This front shell of a toy robot's torso carries arms, waist and collar; 100,000 are needed a year. Sizes in mm are from the waist axis at the toy's centre: x sideways, y backward, z up. A back shell meets it at y = 0. At z = 40 a 9 mm shoulder shaft leaves each side, at x = ±30.8; it carries a 14 mm click wheel between x = 15.3 and 22.3 and ends at 6.3. The pelvis, 22 wide and 11 in radius, turns 90 degrees about the waist axis, on a ratchet shaft, whose 6.2 square neck from x = 11.3 to 14.3 this shell must keep from turning, and on a 9 mm trunnion out to x = -13.6. Its belt lies 19 ahead, its top at z = 17. The collar sits at z = 57, with 3 mm pegs at x = ±21, y = -9.5, and two 6 mm wide tabs that hang 6.6 down at x = ±13.5, just ahead of the back shell. Four 2 mm wide fingers at its front reach 1.8 down between this shell's teeth, at x = ±17 and ±24.5. Ahead of y = -13.1 a gap 20.4 wide leaves room for this shell's throat, and under the collar's middle the neck's screw, 8 mm across its washer, hangs down to z = 54.7. Either arm may be pulled outward with 90 N. Indoor use, with falls.

Both axes lie in the joint with the back shell, so I make every bearing a half bore: the assembler lays shafts and pelvis in, and the back shell closes them. ABS stands falls, and one injection moulding with 1.6 mm walls pulls straight forward; only the collar's two peg sockets need core pins.

The 90 N pull decides the inside. A 1.4 mm thrust rib stands 0.25 mm outboard of each click wheel and catches it. Alone it would bend like a flap, so two 1 mm webs, above and below, tie it to the side wall, with 0.6 mm fillets where they meet.

Below, the shell forks round the pelvis. A rib thickens the wall to 2.6 mm at the joint, where it clamps the square neck. Five screws come from behind: two at the fork's feet on the joint, and three on bosses that end 15.5 mm ahead of it, where the breast is deep.

CAD program (CadQuery, mm):

```python
"""Chest. The waist axis, the brief's datum, lies at y = 8, z = 19 here."""

import math
import cadquery as cq

WALL = 1.6
DRAFT = 1.0
RIB_DRAFT = 0.6
GAP = 0.2  # between faces that move past each other
LINE_W, LINE_DEPTH = 0.6, 0.35  # panel lines
PEG_D = 3.0
SLIP = 0.08  # play of a peg that locates, or is cemented
LEAD = 0.4  # lead-in chamfer of pegs, spigots, pins and holes
PILOT_D = 2.1
BOSS_D = 5.5
SPIGOT_D, SPIGOT_H = 4.6, 1.0
AXLE_Z = 19.0  # wheels, waist, hips, knees and ankles all lie at this height
SEAM_Y = 8.0  # seam of torso and head; neck, shoulders and waist lie in it
ARM_Z = 59.0
TOP, FRONT, SIDE = "XY", "XZ", "YZ"  # a sketch is drawn in (x, y), (x, z) or (y, z)


def point(view, u, v, height):
    return {TOP: (u, v, height), FRONT: (u, height, v), SIDE: (height, u, v)}[view]


def rect(u0, u1, v0, v1):
    return [(u0, v0), (u1, v0), (u1, v1), (u0, v1)]


def flip(outline):
    return [(-u, *rest) for u, *rest in outline]


def both(half):
    """A symmetric outline from its right half."""
    return list(half) + [p for p in flip(half[::-1]) if p[0]]


def pair(*outlines):
    """Each outline and its mirror image."""
    return [side for outline in outlines for side in (outline, flip(outline))]


def shift(outline, du, dv):
    return [(u + du, v + dv, *rest) for u, v, *rest in outline]


def heading(a, b):
    length = math.dist(a[:2], b[:2])
    return (b[0] - a[0]) / length, (b[1] - a[1]) / length


def corners(outline):
    return zip(outline[-1:] + outline[:-1], outline, outline[1:] + outline[:1])


def inset(outline, by):
    """The outline moved inward. A third number at a corner is its radius."""
    turn = math.copysign(1, sum(b[0] * c[1] - b[1] * c[0] for _, b, c in corners(outline)))
    moved = []
    for a, b, c in corners(outline):
        p, q = heading(a, b), heading(b, c)
        reach = turn * by / (1 + p[0] * q[0] + p[1] * q[1])
        convex = math.copysign(1, turn * (p[0] * q[1] - p[1] * q[0]))
        moved.append((b[0] - reach * (p[1] + q[1]), b[1] + reach * (p[0] + q[0]), *(max(r - convex * by, 0.2) for r in b[2:])))
    return moved


def line(path, width=LINE_W):
    """The outline of a strip along a path."""
    ways = [heading(a, b) for a, b in zip(path, path[1:])]
    left, right = [], []
    for (u, v), p, q in zip(path, ways[:1] + ways, ways + ways[-1:]):
        reach = width / 2 / (1 + p[0] * q[0] + p[1] * q[1])
        left.append((u - reach * (p[1] + q[1]), v + reach * (p[0] + q[0])))
        right.append((u + reach * (p[1] + q[1]), v - reach * (p[0] + q[0])))
    return left + right[::-1]


def sketch(view, outline, height):
    """The outline as a wire at that height."""
    turns = []
    for a, b, c in corners(outline):
        if len(b) == 2:
            turns.append([b])
            continue
        p, q = heading(b, a), heading(b, c)
        half = math.acos(p[0] * q[0] + p[1] * q[1]) / 2
        leg, sag = b[2] / math.tan(half), b[2] / math.sin(half) - b[2]
        middle = heading((0, 0), (p[0] + q[0], p[1] + q[1]))
        turns.append([(b[0] + k * way[0], b[1] + k * way[1]) for k, way in ((leg, p), (sag, middle), (leg, q))])
    path = cq.Workplane(view, origin=point(view, 0, 0, height)).moveTo(*turns[0][0])
    for here, after in zip(turns, turns[1:] + turns[:1]):
        if len(here) == 3:
            path = path.threePointArc(here[1], here[2])
        if math.dist(after[0], here[-1]) > 1e-6:
            path = path.lineTo(*after[0])
    return path.wire().val()


def stack(view, outline, levels, wall=0.0):
    """A loft of the outline through levels (height, inset). With a wall: the room inside it."""
    section = [(h, -by) for h, by in levels] + [(levels[-1][0], -99), (levels[0][0], -99)]
    while wall:
        moved = inset(section, wall)
        lost = [k for k in range(len(section) - 3) if sum(p * q for p, q in zip(heading(*section[k:k + 2]), heading(*moved[k:k + 2]))) < 0]
        if not lost:
            section = moved
            break
        k = lost[0]  # a bevel that is smaller than the wall has no face inside
        a, b, p, q = section[k], section[k + 1], heading(section[k - 1], section[k]), heading(section[k + 1], section[k + 2])
        run = ((b[0] - a[0]) * q[1] - (b[1] - a[1]) * q[0]) / (p[0] * q[1] - p[1] * q[0])
        section[k:k + 2] = [(a[0] + run * p[0], a[1] + run * p[1])]
    return cq.Workplane(obj=cq.Solid.makeLoft([sketch(view, inset(outline, -by), h) for h, by in section[:-2]], True))


def rise(start, end, draft, bevel):
    """Levels from start to end: a drafted wall, then a bevel."""
    lean = (abs(end - start) - bevel) * math.tan(math.radians(draft))
    return [(end - math.copysign(bevel, end - start), lean)] + [(end, lean + bevel)] * bool(bevel)


def pad(view, outline, start, end, draft=DRAFT, bevel=0.0, wall=0.0):
    """The outline extruded from start to end, narrowing by the draft. With a wall: the room inside, open at start."""
    past = (wall + 1) * (wall > 0)
    base = (start - math.copysign(past, end - start), -past * math.tan(math.radians(draft)))
    return stack(view, outline, [base] + rise(start, end, draft, bevel), wall)


def pads(view, outlines, start, end, draft=0.0):
    return [pad(view, outline, start, end, draft) for outline in outlines]


def ribs(view, outlines, tip, root):
    """Ribs that thicken from their tips toward the wall."""
    return pads(view, outlines, tip, root, -RIB_DRAFT)


def rod(view, centre, d, start, end, draft=0.0):
    """A round pad, d across at start."""
    base, way = cq.Vector(*point(view, *centre, start)), cq.Vector(*point(view, 0, 0, end - start))
    length = abs(end - start)
    if draft:
        return cq.Workplane(obj=cq.Solid.makeCone(d / 2, d / 2 - length * math.tan(math.radians(draft)), length, base, way))
    return cq.Workplane(obj=cq.Solid.makeCylinder(d / 2, length, base, way))


def gather(tools):
    """The solids of all tools on one Workplane."""
    return cq.Workplane("XY").newObject([solid for tool in tools for solid in tool.solids().vals()])


def emboss(body, form, tools, height):
    """Raises the form's surface within the tools."""
    raised = form(-height)
    return body.union(gather([raised.intersect(tool) for tool in tools]))


def engrave(body, form, tools, depth=LINE_DEPTH):
    """Sinks the form's surface within the tools."""
    sunk = form(depth)
    return body.cut(gather([tool.cut(sunk) for tool in tools]))


def bosses(view, spots, seam, far):
    """Screw bosses, with their pilot holes cored down to the wall."""
    return [rod(view, spot, BOSS_D, seam, far, -RIB_DRAFT).cut(rod(view, spot, PILOT_D, seam, far, RIB_DRAFT)) for spot in spots]


def spigots(spots, seam):
    """The bosses' ends, which locate the other half."""
    pegs = (
        cq.Workplane(FRONT, origin=(0, seam, 0))
        .pushPoints(spots)
        .circle(SPIGOT_D / 2)
        .extrude(-SPIGOT_H)
        .faces(">Y")
        .chamfer(LEAD)
    )
    return pegs.cut(gather([rod(FRONT, spot, PILOT_D, seam, seam + SPIGOT_H, -5) for spot in spots]))


KEY_AF = 6.2
KEY_WALL = 2.8
KEY_L, KEY_RIB = KEY_WALL + GAP, 5.5  # the rib that thickens that wall, half its width
JOURNAL_D = 9.0
LINK_GAP = 0.3  # between the walls of two links on one shaft
HOUSING_W = 22.0  # thighs and the waist end of the pelvis
CLICK_W = 7.0
LEAF_L = 20.0
SHOULDER_CLICK = 12.5


def key_notch(view, centre, start, end, af=KEY_AF):
    """The square hole for a keyed shaft's neck. The two shells close along u and clamp the neck that way; at their seam it has a lead-in."""
    half = af / 2
    side = [(half + 0.05, -half), (half + 0.05, -2 * LEAD), (half + LEAD, 0), (half + 0.05, 2 * LEAD), (half + 0.05, half)]
    outline = side + flip(side[::-1])
    return pad(view, shift([(v, u) for u, v in outline], *centre), start, end, 0)


WAIST_R = HOUSING_W / 2
WAIST_FACE = WAIST_R + LINK_GAP
BELT_TOP = 36.0
TORSO_X = 30.8
TORSO_TOP = 76.0
FORK_X, FORK_Z, FORK_FRONT = 26.0, 8.0, -5.5  # the lower end, which straddles the pelvis
TORSO_FRONT = both([(FORK_X, FORK_Z, 3), (FORK_X, 38), (TORSO_X, 47), (TORSO_X, 73.5), (28.3, TORSO_TOP)])
CHEST_PLAN = both([(40, 30), (40, -12.3), (10, -22.5)])
CHEST_SIDE = [(30, 0), (30, 90), (-40, 90), (-40, BELT_TOP + 0.7), (FORK_FRONT, BELT_TOP + 0.2), (FORK_FRONT, 14), (4, 0)]
BELLY = both([(40, 0), (40, 53), (30, 50.5), (22, 48), (11, 53.2)])  # set back below the breast plate
THROAT = both([(9.6, 71, 4.7), (9.6, 80.5, 4.7)])
THROAT_BACK, THROAT_FRONT = -5.5, -19.5
LAMP = [(10, 58.3), (15.5, 58.8), (21, 55.3), (29.9, 57), (29.9, 51), (22, 48.6), (11, 53.8)]
SHOULDER_FACE = TORSO_X + 0.5
SHOULDER_LEAF_X = SHOULDER_FACE - SHOULDER_CLICK
THRUST_X, THRUST_T, THRUST_H = SHOULDER_LEAF_X + CLICK_W / 2 + 0.25, 1.4, 8.0  # face, thickness and half height of the shoulders' thrust ribs
THRUST_WEB, THRUST_FILLET = 1.0, 0.6
CHEST_SCREWS, CHEST_SEAM = [(0, 67), (19, 42), (-19, 42)], -7.5  # on long tubes of the back shell
FORK_SCREWS = [(20.5, 13.5), (-20.5, 13.5)]
COLLAR_PEGS = [(21, -1.5), (-21, -1.5)]
COLLAR_PINS = [(13.5, 72.9), (-13.5, 72.9)]  # x, z: pins of the back shell lock the collar's two tabs
COLLAR_TAB_W = 6.0
COLLAR_TAB_T = 2.2
AHEAD = -30.0


def chest_face(back, wall):
    """All that lies behind the chest's front, set back by so much."""
    return stack(TOP, shift(CHEST_PLAN, 0, back), [(0, 0), (72, 0), (78, 9)], wall)


def chest_form(wall=0.0):
    return (
        pad(FRONT, TORSO_FRONT, SEAM_Y, AHEAD, RIB_DRAFT, wall=wall)
        .intersect(chest_face(0, wall))
        .intersect(stack(SIDE, CHEST_SIDE, [(-40, 0), (40, 0)], wall))
        .cut(pad(FRONT, inset(BELLY, -wall), -10, AHEAD, -DRAFT).cut(chest_face(3, wall)))
        .union(pad(FRONT, THROAT, SEAM_Y, THROAT_FRONT, RIB_DRAFT, bevel=1.0, wall=wall))
    )


def chest_skin():
    teeth = pair([(10.5, 71.5), (15.6, 71.5), (15.3, 77), (12.3, 77)], [(18.4, 71.5), (23.1, 71.5), (22.8, 77), (18.7, 77)], [(25.9, 71.5), (29.9, 71.5), (29.9, 73.6), (27.5, 75.8), (26.2, 75.8)])
    bars = pair(line([(16.5, 58), (20, 49)], 1), line([(21, 56.5), (24, 49)], 1), line([(10, 56.3), (15, 55.3), (22, 51.9), (30, 54.2)], 1))
    bib = pad(FRONT, both([(7, 68.3), (10.6, 71.4)]), -15, AHEAD, 0).cut(gather(pads(FRONT, pair(rect(1.2, 2.2, 69.2, 72), rect(4, 5, 69.2, 72)), -15, AHEAD)))
    tooth_room = stack(TOP, CHEST_PLAN, [(70, 0), (73.2, 0), (75.3, 2.2)])
    grille = gather(pads(FRONT, bars, 0, AHEAD))

    skin = emboss(chest_form(), chest_form, pads(FRONT, pair(LAMP), -12, AHEAD) + [pad(FRONT, rect(-10.5, 10.5, 57.8, 59.2), -12, AHEAD, 0)], 1.2)
    skin = skin.union(gather([tooth.intersect(tooth_room) for tooth in pads(FRONT, teeth, -6, AHEAD)]))
    skin = engrave(skin, chest_form, [lens.cut(grille) for lens in pads(FRONT, pair(inset(LAMP, 0.9)), -12, AHEAD)], 0.4)
    skin = engrave(skin, chest_form, pads(FRONT, [rect(x - 1.9, x + 1.9, 54.4, 57.5) for x in (-7.2, -2.4, 2.4, 7.2)], -15, AHEAD) + [bib], 0.6)
    skin = engrave(skin, chest_form, pads(FRONT, pair(line([(13.5, 68.5), (15.3, 70.6)]), line([(27.6, 68.8), (29.3, 70.6)])), -12, AHEAD))
    return skin.cut(gather([
        pad(FRONT, inset(THROAT, 2), THROAT_FRONT + 0.6, AHEAD, -DRAFT),
        pad(FRONT, rect(-0.9, 0.9, 79.85, 82), THROAT_FRONT + 3, AHEAD, -DRAFT),
    ]))


def pelvis_notch(by, far):
    return pad(FRONT, inset(rect(-WAIST_FACE - 0.2, WAIST_FACE + 0.2, 0, AXLE_Z + WAIST_R + 0.4), -by), SEAM_Y, far, RIB_DRAFT if not by else -RIB_DRAFT)


def torso_inside(body, room, far, kept):
    """The room with the ribs and bosses that stand in it, the walls beside the pelvis, and the bearings of waist and shoulders."""
    inner_bearing = SHOULDER_LEAF_X - LEAF_L / 2 - 0.3
    bearings = pair(rect(inner_bearing - WALL, inner_bearing, ARM_Z - 7, ARM_Z + 7))
    key_rib = rect(WAIST_FACE, WAIST_FACE + KEY_WALL, AXLE_Z - KEY_RIB, AXLE_Z + KEY_RIB)
    standing = [pelvis_notch(WALL - 0.2, far)] + ribs(FRONT, bearings + [key_rib], SEAM_Y, far) + kept
    return body.cut(room.cut(gather(standing))).cut(gather([
        pelvis_notch(0, far),
        key_notch(SIDE, (SEAM_Y, AXLE_Z), WAIST_R, WAIST_FACE + KEY_L),
        rod(SIDE, (SEAM_Y, AXLE_Z), JOURNAL_D + GAP, -WAIST_R, -WAIST_FACE - 3),
        rod(SIDE, (SEAM_Y, ARM_Z), JOURNAL_D + GAP, -SHOULDER_FACE, SHOULDER_FACE),
    ]))


def thrust_boxes():
    """In the chest, two webs tie each thrust rib to the side wall: this box takes a pull on the arm."""
    wall, low, high, r = TORSO_X - WALL, ARM_Z - THRUST_H, ARM_Z + THRUST_H, THRUST_FILLET
    half = [(THRUST_X, low), (wall + 0.05, low, r), (wall + 0.05, low - 2 * r), (TORSO_X, low - 2 * r)]
    box = half + [(x, 2 * ARM_Z - z, *radius) for x, z, *radius in half[::-1]]
    core = [(x, z, r) for x, z in rect(THRUST_X + THRUST_T, wall - 0.05, low + THRUST_WEB, high - THRUST_WEB)]
    return [outer.cut(inner) for outer, inner in zip(ribs(FRONT, pair(box), SEAM_Y, AHEAD), pads(FRONT, pair(core), SEAM_Y, AHEAD, RIB_DRAFT))]


kept = (
    bosses(FRONT, CHEST_SCREWS, CHEST_SEAM, AHEAD)
    + bosses(FRONT, FORK_SCREWS, SEAM_Y, AHEAD)
    + thrust_boxes()
    + ribs(FRONT, pair(rect(22.5, 27, 12.7, 14.3)), SEAM_Y, AHEAD)
    + ribs(FRONT, [rect(-8.5, 8.5, 71.4, 75)], THROAT_FRONT + 2, AHEAD)
)
chest = torso_inside(chest_skin(), chest_form(WALL), AHEAD, kept)
chest = chest.cut(pad(FRONT, rect(-10.5, 10.5, 72.5, 85), SEAM_Y, THROAT_BACK, RIB_DRAFT))  # room for the collar and the neck post
chest = chest.union(gather([spigots(CHEST_SCREWS, CHEST_SEAM), spigots(FORK_SCREWS, SEAM_Y)]))
chest = chest.cut(gather(pads(FRONT, pair(rect(9, COLLAR_PINS[0][0] + COLLAR_TAB_W / 2 + GAP, 73.5, 85)), SEAM_Y, SEAM_Y - COLLAR_TAB_T - GAP)))
chest = chest.cut(
    cq.Workplane(TOP, origin=(0, 0, TORSO_TOP - 3))
    .pushPoints(COLLAR_PEGS)
    .circle((PEG_D + SLIP) / 2)
    .extrude(4)
)

result = chest
```
